A toy robot stands with each leg in a truck. This part is the truck's rear platform, which holds the leg upright. Datum: the chassis's flat top (z = 0) and the leg's centre (y = 0, rear positive).

- Leg: 23 mm wide, 34 long, round-ended below; it stands at z = 8. Its rear has a 6.2 mm hole for the lock screw at z = 20.1. The hip is 103 mm higher and may see 67 N sideways.
- Chassis: 34 mm wide; 14 mm screws from below at y = −24 and 18, reaching z = 8; 3.25 mm holes at x = ±11, y = −2.
- Body shell: sits at z = 8, with an opening 27.6 mm wide and a ceiling at z = 45. A 24 mm screw at z = 20 seats on it at y = 31.5, through a 1.5 mm wall, and must lock the leg.
- Cab: ends at y = −33. Its toe, 12 wide and 1.3 thick, reaches y = −30.4 and must be held down.
- Rear tyres: radius 21.5, axle at y = 8.5, z = −18.5, from x = 20.5 outwards. Spare wheel from y = 34.5.

Quantity: 200,000 a year.

The sideways load sets the shape: 67 × 103 = 6,900 N·mm at the leg's foot. Two channels rise 36 mm from the floor and grip the leg between six V ribs. The channels are drafted for moulding, but the ribs' crests are cut plumb to the leg's size, so there is no play. They hold 19 mm of its straight flanks, whose lower end is 86 mm below the hip, so the ribs see about 67 × 86 / 19 = 300 N. That is to be tested.

A tube behind the leg carries the lock screw's thread. The body's wall is squeezed against its mouth, and the screw's tip runs on into the leg.

Two threaded posts take the chassis screws, one near each end, and two 3 mm pegs locate the platform. The front wall passes 0.1 mm over the cab's toe. The mudguards clear the tyres by 1.3 mm on top.

It is injection moulded in ABS with 1.5 mm walls. The core rises through the wheel arches, and one slide forms the lock tube. The threads are made on steel cores that are screwed out afterwards.

CAD program (build123d, mm):

```python
"""Foot base: z from the ground, y from midway between the axles, rear positive. The brief's datum lies at y = 22, z = 40."""

import cmath
import functools
import math
from typing import NamedTuple
from build123d import *

SIDES = (1, -1)  # left (+x), right
WALL = 1.5
THIN = 1.3
DRAFT, BORE_DRAFT = 1.0, 0.8
PLAY, LEAD = 0.25, 0.3
THREAD_D, THREAD_PITCH, THREAD_DEEP, THREAD_FLANK, THREAD_PLAY = 6.0, 2.0, 0.75, 0.45, 0.1
NUT_BORE = 6.2
NUT_D = 9.4
SHORT = 14
CHASSIS_HALF = 17.0
CHASSIS_TOP = 40.0
BED_SCREWS, BED_SEAT, BED_PEGS, PEG_D = {"front": (0, -2), "rear": (0, 40)}, 34.0, [(s * 11, 20) for s in SIDES], 3.0
WING_HALF = 31.0
BED_FRONT, BED_REAR, BED_HALF, BED_BOTTOM, BASE_TOP, BED_TOP = -10.4, 55.0, 27.0, 36.5, 48.0, 54.0
TOE_HALF, TOE_END, TOE_TOP = 6.0, BED_FRONT + WALL + 0.5, CHASSIS_TOP + THIN  # the cab's toe under the bed
LEG_Y, LOCK_Z, LOCK_SEAT = 22.0, 60.0, 53.5
CRADLE_TOP = 84.0
TRACK_R = 17.0
TRACK_HALF = 11.5


class Round(tuple):
    """(u, v, radius) of a circle that an outline wraps; a negative radius is a bay."""


def spot(axis, u, v, w):
    return Vector(*{"x": (w, u, v), "y": (u, w, v), "z": (u, v, w)}[axis])


def flip(outline, side):
    """The outline on the left (1) or mirrored to the right (-1)."""
    return [type(p)((side * p[0], *p[1:])) for p in outline]


def both(half):
    """A symmetric outline from its half."""
    return [*half, *(p for p in flip(half, -1)[::-1] if p[0])]


def rect(u0, u1, v0, v1, radius=0):
    return [(u0, v0, radius), (u1, v0, radius), (u1, v1, radius), (u0, v1, radius)]


def sketch(axis, outline, level, inset=0.0):
    """The face inside corners (u, v), rounded corners (u, v, radius) and circles, drawn in by inset."""
    ring = list(outline)
    if sum(a[0] * b[1] - a[1] * b[0] for a, b in zip(ring, ring[1:] + ring[:1])) < 0:
        ring.reverse()
    at = [complex(*p[:2]) for p in ring]
    wrap = [p[2] if isinstance(p, Round) else 0 for p in ring]
    out = []
    for k in range(len(ring)):
        run, drop = at[k] - at[k - 1], wrap[k - 1] - wrap[k]
        out.append(run / abs(run) * cmath.exp(-1j * math.acos(drop / abs(run))))
    arcs = []
    for p, centre, before, after in zip(ring, at, out, out[1:] + out[:1]):
        turn = cmath.phase(after / before)
        if isinstance(p, Round):
            radius, turn = p[2] - inset, turn % math.tau if p[2] > 0 else -(-turn % math.tau)
        else:
            radius = p[2] if len(p) > 2 else 0
            radius = radius and (max(radius - inset, 0.2) if turn > 0 else min(-radius - inset, -0.2))
            centre -= (before + after) / (1 + math.cos(turn)) * (radius + inset)
        arcs.append([spot(axis, (q := centre + radius * before * cmath.exp(0.5j * k * turn)).real, q.imag, level) for k in range(3)])
    edges = []
    for arc, following in zip(arcs, arcs[1:] + arcs[:1]):
        if (arc[0] - arc[1]).length > 1e-6:
            edges.append(Edge.make_three_point_arc(*arc))
        if (arc[2] - following[0]).length > 1e-6:
            edges.append(Edge.make_line(arc[2], following[0]))
    return Face(Wire(edges))


def block(axis, outline, start, end, draft=DRAFT, inset=0.0, edge=0.0, bevel=0.0):
    """The outline at start, drawn to end with draft; its far edge is rounded or bevelled."""
    taper = abs(end - start) * math.tan(math.radians(draft))
    if taper:
        solid = loft([sketch(axis, outline, start, inset), sketch(axis, outline, end, inset + taper)], ruled=True, mode=Mode.PRIVATE).solid()
    else:
        solid = extrude(sketch(axis, outline, start, inset), abs(end - start), dir=spot(axis, 0, 0, end - start), mode=Mode.PRIVATE).solid()
    return eased(solid, axis, end, edge, bevel)


def eased(solid, axis, level, edge=0.0, bevel=0.0):
    rim = [e for e in solid.edges() if abs(e.center().dot(spot(axis, 0, 0, 1)) - level) < 1e-4]
    return solid.fillet(edge, rim) if edge else solid.chamfer(bevel, None, rim) if bevel else solid


def across(axis, outline, half, **options):
    """The outline drawn straight through, half to each side."""
    return block(axis, outline, -half, half, draft=0, **options)


def cut(*solids):
    add(list(solids), mode=Mode.SUBTRACT)


def pad(*sizes, **options):
    add(block(*sizes, **options))


def pocket(*sizes, **options):
    add(block(*sizes, **options), mode=Mode.SUBTRACT)


def spun(axis, centre, profile):
    """A profile of (radius, level) turned about the axis through centre."""
    section = sketch("y", profile, 0)
    solid = revolve(section, Axis.Z, mode=Mode.PRIVATE).solid()
    return solid.moved(Plane(spot(axis, *centre, 0), x_dir=spot(axis, 1, 0, 0), z_dir=spot(axis, 0, 0, 1)).location)


def rod(axis, centre, diameter, start, end, draft=0.0, lead=0.0, edge=0.0):
    """A round from start to end, with draft, and a lead-in or a rounded edge at its end."""
    radius = diameter / 2
    tip = radius - abs(end - start) * math.tan(math.radians(draft))
    nose = [(tip, end - math.copysign(lead, end - start)), (tip - lead, end)] if lead else [(tip, end, edge)]
    return spun(axis, centre, [(0, start), (radius, start), *nose, (0, end)])


def boss(*sizes, **options):
    add(rod(*sizes, **options))


@functools.cache
def helical(play=0.0):
    """What fills one turn of the groove about +x, with play on the groove's floor and on the flank that bears no load."""
    root, floor = THREAD_D / 2 - THREAD_DEEP, THREAD_PITCH / 4 - THREAD_FLANK / 2
    half = lambda radius: floor + (radius - root) * THREAD_FLANK / THREAD_DEEP
    inner, outer = root + play, NUT_BORE / 2 + 0.2
    section = sketch("y", [(inner, -half(inner)), (outer, -half(outer)), (outer, half(outer) - 1.5 * play), (inner, half(inner) - 1.5 * play)], 0)
    turn = sweep(section, Edge.make_helix(THREAD_PITCH, THREAD_PITCH, THREAD_D / 2), is_frenet=True, mode=Mode.PRIVATE).solid()
    return turn.moved(Pos(0, 0, -THREAD_PITCH / 2) * Rot(0, 0, -180))


def down_thread(depth):
    return Pos(0, 0, -depth) * Rot(0, 0, -360 * depth / THREAD_PITCH)


@functools.cache
def thread_room(length, plain):
    """The room in a nut from its mouth at z = 0: a plain bore that guides the screw, and the full thread from there to the end."""
    bore = NUT_BORE / 2
    throat = bore + (plain - LEAD) * math.tan(math.radians(BORE_DRAFT))
    mouth = [(throat + LEAD, 0), (throat, -LEAD), (bore, -plain + 0.8)] if plain > 2 else [(bore + LEAD, 0), (bore, -LEAD)] if plain else [(bore, 0)]
    room = spun("z", (0, 0), [(0, 0), *mouth, (bore, -length), (0, -length)])
    first = plain + THREAD_PITCH / 2 if plain else -0.3
    for k in range(math.ceil((length - first) / THREAD_PITCH) + 1):
        room -= helical(THREAD_PLAY).moved(down_thread(first + THREAD_PITCH * k))
    return room.solid()


class Nut(NamedTuple):
    """A full thread in a moulding, formed by a steel core that is screwed out.
    seat, mouth and end are the levels, along the axis, of the screw's head and of the nut's two ends; plain is the bore ahead of the thread."""

    # A turn bears on 11 mm2 and yields at 470 N. Each nut engages two turns or more, so the screw (490 N at its hollow root) gives before any moulding.

    axis: str
    centre: tuple
    seat: float
    mouth: float
    end: float
    plain: float = 1.2

    def place(self):
        return Plane(spot(self.axis, *self.centre, self.mouth), x_dir=spot(self.axis, 1, 0, 0), z_dir=spot(self.axis, 0, 0, self.mouth - self.end)).location

    def room(self):
        return thread_room(round(abs(self.end - self.mouth), 2), self.plain).moved(self.place())

    def screw(self, under_head=0.0):
        return self.place() * down_thread(-abs(self.seat - self.mouth) - under_head)


def threads(nuts):
    for nut in nuts:
        cut(nut.room())


TOE_NOTCH = both([(TOE_HALF + PLAY + 0.1, CHASSIS_TOP - 1), (TOE_HALF + PLAY, TOE_TOP + 0.1)])
CHASSIS_GAP = both([(CHASSIS_HALF + 0.8, 20), (CHASSIS_HALF + 0.3, CHASSIS_TOP)])
BED_PLAN = both([(BED_HALF, BED_FRONT, 2), (BED_HALF, BED_REAR, 7)])
REAR_ARCH = [(9, BED_BOTTOM - 6), (9, BED_BOTTOM), (14, 44.3, 2), (43.5, 44.3, 2), (48, BED_BOTTOM), (48, BED_BOTTOM - 6)]
BED_NUTS = {name: Nut("z", centre, BED_SEAT, CHASSIS_TOP, BED_TOP - WALL) for name, centre in BED_SCREWS.items()}
BASE_NUTS = [nut._replace(end=BED_SEAT + SHORT + 0.5) for nut in BED_NUTS.values()]


def bed(top):
    """The platform behind the cab, with its mudguards, screw posts and pegs."""
    pad("z", BED_PLAN, BED_BOTTOM, top, edge=1.9)
    for half, grow in ((WING_HALF, 2), (BED_HALF + 1.4, 3.4 if top < BED_TOP else 4.6)):
        add(across("x", REAR_ARCH, 40, inset=-grow) & block("z", rect(-half, half, 0, BED_REAR - 3.4), BED_BOTTOM, top - 0.4))
    pocket("z", BED_PLAN, BED_BOTTOM, top - WALL, inset=WALL)
    cut(across("x", REAR_ARCH, 40), across("y", CHASSIS_GAP, 60))
    pocket("y", TOE_NOTCH, BED_FRONT - 1, TOE_END, draft=0)
    for nut in BED_NUTS.values():  # one at each end, so that a pull on the limb has no lever on either
        boss("z", nut.centre, NUT_D, CHASSIS_TOP, top - 1, draft=-BORE_DRAFT)
    for centre in BED_PEGS:
        boss("z", centre, 4, CHASSIS_TOP, top - 1, draft=-BORE_DRAFT)
        boss("z", centre, PEG_D, CHASSIS_TOP, CHASSIS_TOP - 2.5, lead=0.5)


CRADLE = rect(-TRACK_HALF, TRACK_HALF, LEG_Y - TRACK_R, LEG_Y + TRACK_R, 1)
LOCK_NUT = Nut("y", (0, LOCK_Z), LOCK_SEAT, LOCK_SEAT - WALL, LEG_Y + TRACK_R - 0.2, 3)
FOOT_NUTS = [*BASE_NUTS, LOCK_NUT]
nuts = FOOT_NUTS

rear = LEG_Y + TRACK_R + 1
with BuildPart() as base:
    bed(BASE_TOP)
    # The leg (a crawler track) stands on the floor between two channels, whose ribs have no play and hold it upright over 19 of its straight flanks
    cradle = block("z", CRADLE, BASE_TOP - 0.2, CRADLE_TOP, draft=0.5, inset=-WALL - 0.4) - block("z", CRADLE, BASE_TOP, CRADLE_TOP, draft=-0.5, inset=-0.1)
    add(cradle - across("x", [(LEG_Y + y, *rest) for y, *rest in both([(7, BASE_TOP + 7, 4), (10.5, CRADLE_TOP + 1)])], 20))
    for nut in BASE_NUTS:
        boss("z", nut.centre, NUT_D, BASE_TOP - 1, nut.end + THIN, draft=BORE_DRAFT)
    for way in SIDES:  # V ribs with drafted flanks, whose crests are cut plumb to the track's size
        end, flank = LEG_Y + way * TRACK_R, LEG_Y + way * (TRACK_R - 3.9)
        side_rib = [(TRACK_HALF - 0.6, flank), (TRACK_HALF + 1.5, flank - 2.1), (TRACK_HALF + 1.5, flank + 2.1)]
        for rib in ([(0, end - way * 0.6), (2.1, end + way * 1.5), (-2.1, end + way * 1.5)], *(flip(side_rib, side) for side in SIDES)):
            add(block("z", rib, BASE_TOP - 0.2, CRADLE_TOP - 0.1, draft=0.5, bevel=0.3) - block("z", CRADLE, BASE_TOP - 1, CRADLE_TOP, draft=0))
    boss("y", LOCK_NUT.centre, NUT_D + 0.3, rear, LOCK_NUT.mouth, draft=BORE_DRAFT)
    pad("y", rect(-0.9, 0.9, BASE_TOP - 0.5, LOCK_Z), rear, LOCK_NUT.mouth - 0.3, draft=BORE_DRAFT)
    threads(nuts)

result = base.part
```
